The last idle gear of a small servo turns freely on a fixed 1 mm steel pin and passes the full load to the output. With heights taken from the gear below, on whose end, 2 mm across, it rests, it is driven at 5.6 mm by nine teeth (module 0.311, 25 degrees, shift +0.4) that end at 2.1 mm, and drives a 22-tooth wheel (module 0.386, 25 degrees, shift -0.2, tip radius 4.52 mm) on that same neighbouring axis, from 2.25 to 6.25 mm. A fixed boss closes the space at 6.4; a stall brings 7.6 N in and 21 N out at the teeth, the air may be dry or damp, grease is allowed, and 100,000 are made a year.

Everything turns on the 21 N at the small end. Seven teeth over a 4 mm mesh see about 21 / (4 x 0.386 x 0.3) = 45 MPa, with 0.3 as form factor. Acetal yields near 65 MPa and keeps that in damp air; nylon drops to about 45.

Moulding joins the 27-tooth wheel and the seven-tooth pinion in one piece, so no press fit has to carry the torque between them. The wheel is 8.80 mm across and 1.9 mm thick, and stays 0.35 mm below the output wheel. The pinion continues to 6.25 mm, level with the output wheel's top, and leaves 0.15 mm under the boss.

The long bore is 1.03 mm, so the gear has little room to tilt, and 0.51 mm of rim remains under the tooth roots. Gate stubs lie in three dimples in the underside, clear of the end it rests on.

The part in CadQuery (millimetres):

```python
"""Third gear."""

from math import atan, cos, pi, radians, sin, sqrt, tan
import cadquery as cq

LEAD_IN = 0.3
DECK_TOP = 9.5
PAD_H = 0.2
PIN_Y = -5.6                                # this gear's pin, from the output axis
TEETH = [(9, 48), (10, 44), (9, 27), (7, 22)]  # pinion and wheel, from the motor on
MOTOR_MODULE = 0.18
MODULES = [MOTOR_MODULE] + [2 * -PIN_Y / sum(pair) for pair in TEETH[1:]]
BACKLASH, TIP_CLEARANCE, CENTRE_TOLERANCE = 0.03, 0.05, 0.03
PRESSURE_ANGLES = [20, 25, 25, 25]
SHIFTS = [0.5, 0.35, 0.4, 0.2]              # of the pinion, in modules; the wheel has the opposite
ADDENDA = [(0.85, 1.2), (0.9, 1.1), (0.9, 1.05), (0.95, 0.9)]  # pinion and wheel, in modules
WHEEL_T = [0.6, 1.1, 1.9, 4]                # face widths
WHEEL_GAP, END_FLOAT = 0.35, 0.15           # between two wheels, and over the hubs of the second and third gears
WHEEL_Z = [DECK_TOP + PAD_H + sum(WHEEL_T[:k]) + k * WHEEL_GAP for k in range(4)]
WHEELS_TOP = WHEEL_Z[3] + WHEEL_T[3]
GEAR_TOP = [WHEEL_Z[2], WHEEL_Z[3] - END_FLOAT, WHEELS_TOP]
GATE_R, GATES, DIMPLE_D, DIMPLE_DEPTH = 2.3, 3, 1, 0.15  # the gates' stubs lie in dimples, clear of the thrust faces
PIN_D = 1
BORE_PLAY = 0.03


def involute(stage, pinion, z):
    """The pinion or the wheel of a stage, with a tooth on +x. The flank ends where the mate's tip leaves it, in a full-round root."""
    m, alpha, own = MODULES[stage], radians(PRESSURE_ANGLES[stage]), 0 if pinion else 1
    shifts, centres, teeth = (SHIFTS[stage], -SHIFTS[stage]), m * sum(TEETH[stage]) / 2, TEETH[stage][own]
    base_r, mate_base_r = (m * TEETH[stage][k] / 2 * cos(alpha) for k in (own, 1 - own))
    tip_r, mate_tip_r = (m * (TEETH[stage][k] / 2 + shifts[k] + ADDENDA[stage][k]) for k in (own, 1 - own))
    half = (pi / 2 + 2 * shifts[own] * tan(alpha) - BACKLASH / m / 2) / teeth + tan(alpha) - alpha
    action = sqrt((centres - CENTRE_TOLERANCE) ** 2 - (base_r + mate_base_r) ** 2)
    first, last = max(action - sqrt(mate_tip_r ** 2 - mate_base_r ** 2), 0) / base_r, sqrt(tip_r ** 2 - base_r ** 2) / base_r
    rolls = [first + (last - first) * (k / 5) ** 0.7 for k in range(6)]
    flank = [(base_r / cos(atan(t)), half - t + atan(t)) for t in rolls]
    step = 2 * pi / teeth
    slope = step / 2 - half + first
    root_r = min(base_r * (1 / cos(slope) - tan(slope) + first), centres - mate_tip_r - TIP_CLEARANCE)

    def at(r, angle):
        return r * cos(angle), r * sin(angle)

    plan = cq.Workplane("XY", origin=(0, 0, z))
    for middle in (k * step for k in range(teeth)):
        rising, falling = [at(r, middle - a) for r, a in flank], [at(r, middle + a) for r, a in flank[::-1]]
        plan = (
            plan.spline(rising)
            .threePointArc(at(tip_r, middle), falling[0])
            .spline(falling)
            .threePointArc(at(root_r, middle + step / 2), at(flank[0][0], middle + step - flank[0][1]))
        )
    return plan.close()


def pinion_teeth(stage, z, top):
    """A pinion from z to top, with the ends of its teeth chamfered for the wheel that is lowered over them."""
    tip_r = MODULES[stage] * (TEETH[stage][0] / 2 + SHIFTS[stage] + ADDENDA[stage][0])
    chamfer = (
        cq.Workplane("XZ")
        .polyline([(tip_r - LEAD_IN, top), (tip_r + LEAD_IN, top - 2 * LEAD_IN), (tip_r + LEAD_IN, top)])
        .close()
        .revolve(360, (0, 0, 0), (0, 1, 0))
    )
    return involute(stage, True, z).extrude(top - z).cut(chamfer)


stage = 2
shaft_d = PIN_D

height, bore_r = GEAR_TOP[stage] - WHEEL_Z[stage], (shaft_d + BORE_PLAY) / 2
dimple = cq.Solid.makeCone(DIMPLE_D / 2 + DIMPLE_DEPTH, DIMPLE_D / 2, DIMPLE_DEPTH)
dimples = cq.Workplane("XY").polarArray(GATE_R, 0, 360, GATES).eachpoint(lambda loc: dimple.moved(loc))

result = (
    involute(stage, False, 0)
    .extrude(WHEEL_T[stage])
    .union(pinion_teeth(stage + 1, WHEEL_T[stage], height))
    .cut(dimples)
    .faces("<Z")
    .workplane(origin=(0, 0, 0))
    .cskHole(2 * bore_r, 2 * (bore_r + LEAD_IN * tan(radians(35))), 70)
)
```
